We need the pivot for a kettle's folding handle, 3,000 a year, two to a kettle. From outside to inside it joins:

- a fixed bracket, 2.5 mm thick, with an 8.0 mm bore;
- a spring washer of 8.2 mm bore, 1.08 mm high when free, with a rate of 53 N/mm, which must press with 20 N;
- the handle's flat end, 2.5 mm thick, with a 4.1 mm hole.

The handle swings 104 degrees each way and must keep the same friction for years. The pivot turns with the handle and carries 60 N across its axis. A 1.2 mm safety wire has to pass right through it lengthwise. Inside the handle's end there is 8 mm of room before the lid. It works in steam, and it's fitted on the bench with both ends in reach.

The washer needs 1.08 − 20/53 = 0.70 mm of room, and that gap has to be built in, not left to the fitter. So the pivot is a shouldered rivet: the shoulder is 2.5 + 0.7 = 3.2 mm long, and the handle's end seats hard against it.

It is turned from brass C260, which is ductile enough for its tail to be rolled over. The shoulder is 7.8 mm across and runs in the bracket with 0.2 mm of play. A domed head of 10.5 mm holds the outside.

The tail is 4 mm across. A 2.4 mm bore right through passes the wire and leaves a 0.8 mm wall, which rolls outward into a 6 mm collar standing 0.9 mm proud. The tail keeps 8 mm² of metal, so 60 N shears it at 7.5 MPa.

CAD program (OpenSCAD, mm):

```openscad
// Pivot rivet. The shoulder runs in the bracket and sets the washer's gap. With a length of tail: before that is rolled over.

$fn = 96;

PLATE = 2.5; // the bracket, and the handle's end
WASHER_GAP = 0.7; // it presses with 20 N
SHOULDER_D = 7.8;
TAIL_D = 4;
PIVOT_BORE = 2.4;
PIVOT_HEAD = [10.5, 1.8];
PIVOT_ROLL_R = 0.9;

tail = 0;

shoulder = PLATE + WASHER_GAP;
end = -shoulder - PLATE - tail;
bore_r = PIVOT_BORE / 2;
head_r = PIVOT_HEAD[0] / 2;
dome_steps = 24;

// The height of a rivet's head at x from its axis.
function dome(across, high, x) =
    let (radius = (pow(across / 2, 2) + pow(high, 2)) / (2 * high))
    high - radius + sqrt(pow(radius, 2) - pow(x, 2));

// The tail's end, rolled over or still straight.
function tail_end() =
    tail == 0
        ? [for (a = [180 : 360 / $fn : 360])
            [bore_r + PIVOT_ROLL_R * (1 + cos(a)), end + PIVOT_ROLL_R * sin(a)]]
        : [[bore_r, end]];

module rivet() {
    rotate_extrude()
        polygon(concat(
            tail_end(),
            [
                [TAIL_D / 2, end],
                [TAIL_D / 2, -shoulder],
                [SHOULDER_D / 2, -shoulder],
                [SHOULDER_D / 2, 0],
                [head_r, 0]
            ],
            [for (i = [1 : dome_steps])
                let (x = head_r + (bore_r - head_r) * i / dome_steps)
                [x, dome(PIVOT_HEAD[0], PIVOT_HEAD[1], x)]]
        ));
}

rivet();
```
